Beginners fly this 34 g quadcopter into walls. One guard on each of its four arms has to meet a flat wall before the propeller does.

Datum: rotor axis at the body's seam, x outward along the arm, z up.
- Mount: a flat seat at z 6.2, spanning 51° to each side of x, around a 12 mm round tower on the axis. The pod's outer edge has 7.65 mm radius about x 1.4. Two 1.8 mm holes at x 5.45, y ±4.5 run 4.2 mm down and are open below.
- Propeller: 58.8 mm across, sweeping everything above z 14.
- Walls come square to the directions 45° to each side of x. In those directions stay within 39.5 mm of the axis.
- It pushes on by hand from above and stays on in a 1 m fall (0.33 J).
- Keep it light, and out of the airflow where possible.
- 800,000 a year.

A wall can come from two sides, so the rim is an arc of about 115° that covers both. Its radius is 35.7 mm about a point 4.2 mm outboard of the axis. Inside, it clears the blade tips by 8 mm or more; toward each wall it reaches 39.3 mm.

Polypropylene gives way in a knock and springs back. To stay light and let the air through, the guard is only a 1.35 mm wide rim on three spokes 1.15 mm wide, with rounded edges. The ribs rise outward in a shallow dish but stay below the blades.

A 1.9 mm high collar fits between tower and pod edge. Its two pegs are tight at the mouth of their holes and relieved lower down, so that a 0.35 mm barb can spring through and hook 0.25 mm below the hole. Blades of the mould's core pass the collar's inner edge to form the barbs' ledges, so the tool needs no slides.

CAD program (FreeCAD, mm):

```python
"""Guard."""

import math
import FreeCAD as App
import Part
from FreeCAD import Vector

DRAFT = 0.7
SNAP_ROOM = 0.25  # between the lower end of a peg's hole and its barb
POD_R = 7.65
POD_OFFSET = 1.4
TOWER_R = 6
TOWER_TOP = 13
SHOULDER_Z = 6.2
GUARD_PEG_D, GUARD_PEGS = 1.8, [(5.45, 4.5), (5.45, -4.5)]
GUARD_HOLE_L, GUARD_BARB, GUARD_BARB_W, GUARD_FLAT = 4.2, 0.35, 1.2, 0.7  # each peg hooks under its boss, toward the tower
RIM_R, RIM_X, RIM_W, RIB_W, RIB_T, RIB_ROUND = 35.7, 4.2, 1.35, 1.15, 1.15, 0.45
SPOKE_X, SPOKE_ANGLE = 2, 53.5
GUARD_RISE = [(3, 7.2), (20, 8.2), (38, 10.8)]  # the ribs' height over the radius from the rim's centre
COLLAR_ANGLE, COLLAR_H = 48, 1.9
COLLAR_GROOVE = (5.9, 1.4, 0.25)  # radius, width and depth

ORIGIN, UP = Vector(0, 0, 0), Vector(0, 0, 1)


def tan(degrees):
    return math.tan(math.radians(degrees))


def polar(radius, degrees):
    return radius * math.cos(math.radians(degrees)), radius * math.sin(math.radians(degrees))


def between(x0, x1, y0, y1, z0, z1, draft=DRAFT):
    """A block given by its sides at z0, which narrows toward z1."""
    less = abs(z1 - z0) * tan(draft)
    wires = []
    for z, d in ((z0, 0), (z1, less)):
        corners = [(x0 + d, y0 + d), (x1 - d, y0 + d), (x1 - d, y1 - d), (x0 + d, y1 - d), (x0 + d, y0 + d)]
        wires.append(Part.makePolygon([Vector(x, y, z) for x, y in corners]))
    return Part.makeLoft(wires, True, True)


def drum(radius, x, z0, z1):
    """An upright cylinder centred on (x, 0), with its seam on the -x side."""
    return Part.makeCylinder(radius, z1 - z0, Vector(x, 0, z0)).rotated(Vector(x, 0, 0), UP, 180)


def prism(corners):
    """A polygon in plan, extruded to the tower's top."""
    points = [Vector(x, y, 0) for x, y in corners]
    return Part.Face(Part.makePolygon(points + points[:1])).extrude(Vector(0, 0, TOWER_TOP))


def upright(shape):
    """The vertical edges of a prism."""
    return [e for e in shape.Edges if abs(e.CenterOfMass.z - TOWER_TOP / 2) < 0.01]


def guard_dish(below, above):
    """The shallow dish in which a guard's ribs lie."""
    low = [Vector(RIM_X - r, 0, z - below) for r, z in GUARD_RISE]
    high = [Vector(RIM_X - r, 0, z + above) for r, z in GUARD_RISE]
    profile = Part.Wire([
        Part.Arc(*low).toShape(),
        Part.LineSegment(low[2], high[2]).toShape(),
        Part.Arc(*reversed(high)).toShape(),
        Part.LineSegment(high[0], low[0]).toShape(),
    ])
    return Part.Face(profile).revolve(Vector(RIM_X, 0, 0), UP, 360)


def on_guard_pegs(shape):
    """Copies of a shape on a guard's pegs, with x pointing to the rotor axis."""
    return [shape.rotated(ORIGIN, UP, math.degrees(math.atan2(-y, -x))).translated(Vector(x, y, 0)) for x, y in GUARD_PEGS]


def guard_peg():
    """Tight in the mouth of its hole; lower down its back is relieved, so that the barb can spring in."""
    r, catch = GUARD_PEG_D / 2, SHOULDER_Z - GUARD_HOLE_L - SNAP_ROOM
    tip = catch - 1.3
    barb = GUARD_BARB_W / 2
    wires = []
    for z, middle, radius in ((catch, r + GUARD_BARB - barb, barb), (catch - 0.25, r + GUARD_BARB - barb, barb), (tip + 0.1, 0.15, barb / 2)):
        wires.append(Part.Wire(Part.makeCircle(radius, Vector(-middle, 0, z))))
    hook = Part.makeLoft(wires, True, True).rotated(ORIGIN, UP, 180)
    wires = []
    for z, middle, along, across in ((SHOULDER_Z + 0.3, 0, r + 0.06, r + 0.07), (SHOULDER_Z - 1.2, 0, r + 0.05, r + 0.06), (catch + 0.6, 0.2, r - 0.2, r - 0.08),
                                     (catch - 0.35, 0.2, r - 0.22, r - 0.1), (tip, 0.1, 0.5, 0.7)):
        ellipse = Part.Ellipse(Vector(middle, across, z), Vector(middle - along, 0, z), Vector(middle, 0, z))
        # the seam lies on the barb's side, where the window cuts it away
        wires.append(Part.Wire(ellipse.toShape(1.5 * math.pi, 3.5 * math.pi)))
    return hook.fuse(Part.makeLoft(wires, True, True))


def barb_windows():
    """The steel that forms each barb's ledge comes down past the collar's inner edge."""
    half = GUARD_PEG_D / 2 + 0.5
    return on_guard_pegs(between(GUARD_FLAT - 0.1, GUARD_PEG_D, -half, half, SHOULDER_Z + COLLAR_H + 1, SHOULDER_Z - GUARD_HOLE_L - SNAP_ROOM))


def collar_groove(top):
    """A shallow V with a round bottom, turned about the pod's axis."""
    radius, width, depth = COLLAR_GROOVE
    bottom_r = 1.2
    slope = math.atan2(2 * depth, width)
    dx, dz = bottom_r * math.sin(slope), bottom_r * math.cos(slope)
    centre_z = top - depth + bottom_r / math.cos(slope)
    inner, bottom, outer, outer_top, inner_top = [Vector(POD_OFFSET - r, 0, z) for r, z in (
        (radius - dx, centre_z - dz),
        (radius, centre_z - bottom_r),
        (radius + dx, centre_z - dz),
        (radius + width, top + depth),
        (radius - width, top + depth),
    )]
    profile = Part.Wire([
        Part.Arc(inner, bottom, outer).toShape(),
        Part.LineSegment(outer, outer_top).toShape(),
        Part.LineSegment(outer_top, inner_top).toShape(),
        Part.LineSegment(inner_top, inner).toShape(),
    ])
    return Part.Face(profile).revolve(Vector(POD_OFFSET, 0, 0), UP, 360)


def make_guard():
    """Origin on the rotor axis, at the seam."""
    reach = 2 * RIM_R
    tip = SPOKE_X - RIB_W / 2 / math.sin(math.radians(SPOKE_ANGLE))
    x, y = polar(reach, SPOKE_ANGLE)
    ribs = drum(RIM_R + RIM_W / 2, RIM_X, 0, TOWER_TOP).common(prism([(tip, 0), (tip + x, -y), (tip + x, y)])).Solids[0]
    ribs = ribs.makeFillet(1, [e for e in upright(ribs) if e.CenterOfMass.x > RIM_X])

    tip = 2 * SPOKE_X - tip
    for side in (1, -1):
        edge = side * RIB_W / 2
        corners = [(tip + RIB_W / 2 / tan(SPOKE_ANGLE), edge), (tip + x, edge), (tip + x, side * y)]
        window = drum(RIM_R - RIM_W / 2, RIM_X, 0, TOWER_TOP).common(prism(corners)).Solids[0]
        window = window.makeFillet(2.4, [max(upright(window), key=lambda e: e.CenterOfMass.x)])
        window = window.makeFillet(1.3, [max(upright(window), key=lambda e: abs(e.CenterOfMass.y))])
        ribs = ribs.cut(window)
    ribs = ribs.cut(drum(POD_R - 1, POD_OFFSET, 0, TOWER_TOP))
    ribs = ribs.common(guard_dish(RIB_T / 2, RIB_T / 2)).Solids[0]
    faces = sorted(ribs.Faces, key=lambda f: f.Area)[-2:]
    ribs = ribs.makeFillet(RIB_ROUND, [e for f in faces for e in f.Edges if e.Length > RIB_W + 0.2 or e.CenterOfMass.x > POD_R + 2])

    top = SHOULDER_Z + COLLAR_H
    collar = drum(POD_R - 0.1, POD_OFFSET, SHOULDER_Z, top)
    collar = collar.makeFillet(0.5, [e for e in collar.Edges if e.CenterOfMass.z > top - 0.01])
    sector = Part.makeCylinder(reach, COLLAR_H, Vector(0, 0, SHOULDER_Z), UP, 2 * COLLAR_ANGLE + 4)
    collar = collar.common(sector.rotated(ORIGIN, UP, -COLLAR_ANGLE - 2))
    collar = collar.cut(drum(TOWER_R + 0.12, 0, SHOULDER_Z, top))

    guard = collar.fuse(ribs).removeSplitter()
    guard = guard.cut(collar_groove(top))
    for peg in on_guard_pegs(guard_peg()):
        guard = guard.fuse(peg)
    for window in barb_windows():
        guard = guard.cut(window)
    return guard.removeSplitter()


result = make_guard()
Part.show(result)
```
